The drive housing of a bench sampler, 250 a year, needs a shell over front, top and sides that keeps hands and splashes off and comes away forward along the arm. From the middle of the housing's lower rear edge, it encloses two end plates with outer faces at x = ±176, reaching y = -121 and z = 222, a rear panel 359 x 249.5 mm with screw holes at x = ±130, z = 244.25, and a floor to y = -124 with holes at x = ±60, y = -118. An arm 44 mm wide passes through the front between z = 101 and 131 while its centre travels from x = -135 to 135; an 11 mm lamp shows at x = 156, z = 185, and a light rinse station is screwed on at x = -109, z = 18 and 49. At each of these six screw places an ABS block, 12.7 x 12.7 x 25 mm, is cemented inside the shell to take the screw; the model still lacks these blocks.

This is a large, light shell with one open back and bottom. At 250 a year an injection mould is hard to justify, and folded sheet would need welded corners. I form it from ABS in a hollow tool, which makes the outside the accurate face, and paint it.

It measures 366 x 127 x 253 mm with a wall of about 2.75 mm. It has 1° of draft, a 22 mm radius along the top front edge and 6 mm at the sides; the round edges help the sheet keep its thickness.

Formed walls vary, and the rear panel has to fit. So the mouth is routed to 361.2 x 250.6 mm over the last 15 mm, about 1 mm clear of the panel at each side.

The slot is 344 x 32 mm: 1 mm above and below the arm, and 15 mm at each end of its travel. Left open, it would let in splashes and hands: with the arm at one end of its travel, 285 x 32 mm of it would lie open in front of the moving drive. So a shutter closes it on each side of the arm, in the 3 mm between the front wall and the end plates. That leaves no room for a roll, so each band runs out through a slit of 2 x 42 mm in the front corner to a spring roller outside.

The shutter is a unit of its own, and the sampler may run only with it in place. A plain band could be pushed in onto the drive, so I ask the shutter's designer for these pieces:

- Two bands 40 mm high and 1.2 mm thick, of upright aluminium slats, 1 x 5 mm, on cloth. Pressed with 30 N, two slats bend by 0.4 mm across the slot.
- Two steel U-rails, 5 mm high and 2.5 mm deep, glued inside the front wall above and below the slot. They hold 4 mm of each band's edges and stay 0.75 mm off the end plates.
- A frame round the arm, 0.5 mm clear of it, that joins the two bands and is pushed along by the arm.
- Two ABS roller cases, about 30 x 30 x 50 mm, each for 270 mm of travel. They are cemented over the slits before painting and stiffen the cut corners, but add about 30 mm to the housing at each side.

The cover still comes away forward, with the shutter on it. A few drops can still enter round the arm.

The model, in CadQuery:

```python
"""Cover."""

import math
import cadquery as cq

CLEAR = {3: 3.4, 4: 4.5, 5: 5.5}
WIDTH, HOUSING_D, HOUSING_H, HOUSING_Z = 366, 127, 253, 123
COVER_WALL, COVER_BROW, COVER_EDGE = 2.75, 22, 6
COVER_DRAFT = 1
SLOT_L, SLOT_H, SLOT_R = 344, 32, 2.5
SLIT_Y, SLIT_W, SLIT_H = -122, 2, 42  # the shutter's bands pass in front of the end plates and out at the corners
MOUTH_W, MOUTH_H, MOUTH_D, MOUTH_R = 361.2, 250.6, 15, 3.6  # routed to size, whatever the formed wall's thickness
LAMP_X, LAMP_Z, LAMP_HOLE = 156, 185, 12
X_HOME = -133
ARM_H = 30
ARM_Z = 224
NEEDLE_X = 38
RINSE_Z = 132
RINSE_SCREW_X = -14
RINSE_SCREW_Z = (9, 40)
SLOT_Z = ARM_Z + ARM_H / 2 - HOUSING_Z
COVER_INSIDE = -HOUSING_D + COVER_WALL


def along(y, z=0):
    """Workplane at y, drawn in (x, z) from the height z; it extrudes to the front."""
    return cq.Workplane("XZ", origin=(0, y, z))


def cover_body(wall=0, low=0, rear=0):
    """The cover's outside, or with wall its inside; low and rear lengthen its open sides."""
    sections = []
    for y in (rear, wall - HOUSING_D):
        inset = wall - y * math.tan(math.radians(COVER_DRAFT))
        top = HOUSING_H - inset
        sections.append(along(y, (top - low) / 2).rect(WIDTH - 2 * inset, top + low).val())
    body = cq.Workplane(obj=cq.Solid.makeLoft(sections))
    body = body.faces("<Y").edges(">Z").fillet(COVER_BROW - wall)
    return (
        body.edges()
        .filter(lambda e: abs(e.Center().x) > SLOT_L / 2 and e.Center().z > 1 and e.Center().y < -5)
        .fillet(COVER_EDGE - wall)
    )


outside, inside = cover_body(), cover_body(COVER_WALL, 1, 1)

slot = (
    along(COVER_INSIDE + 1, SLOT_Z)
    .rect(SLOT_L, SLOT_H)  # 1 clear of the arm
    .extrude(COVER_WALL + 1)
    .edges("|Y")
    .fillet(SLOT_R)
)
slit_x = (SLOT_L + WIDTH) / 4
slits = (
    along(SLIT_Y, SLOT_Z)
    .pushPoints([(-slit_x, 0), (slit_x, 0)])
    .rect((WIDTH - SLOT_L) / 2, SLIT_H)
    .extrude(SLIT_W)
)
mouth = (
    along(0, MOUTH_H / 2 - MOUTH_R)
    .rect(MOUTH_W, MOUTH_H + 2 * MOUTH_R)
    .extrude(MOUTH_D)
    .edges("|Y")
    .fillet(MOUTH_R)
)

cover = outside.cut(inside).cut(slot).cut(slits).cut(mouth)
cover = (
    cover.copyWorkplane(along(-HOUSING_D))
    .pushPoints([(LAMP_X, LAMP_Z)])
    .hole(LAMP_HOLE, COVER_WALL)
)
cover = (
    cover.copyWorkplane(along(-HOUSING_D))
    .pushPoints([(X_HOME + NEEDLE_X + RINSE_SCREW_X, RINSE_Z - HOUSING_Z + z) for z in RINSE_SCREW_Z])
    .hole(CLEAR[3], COVER_WALL)
)

result = cover
```
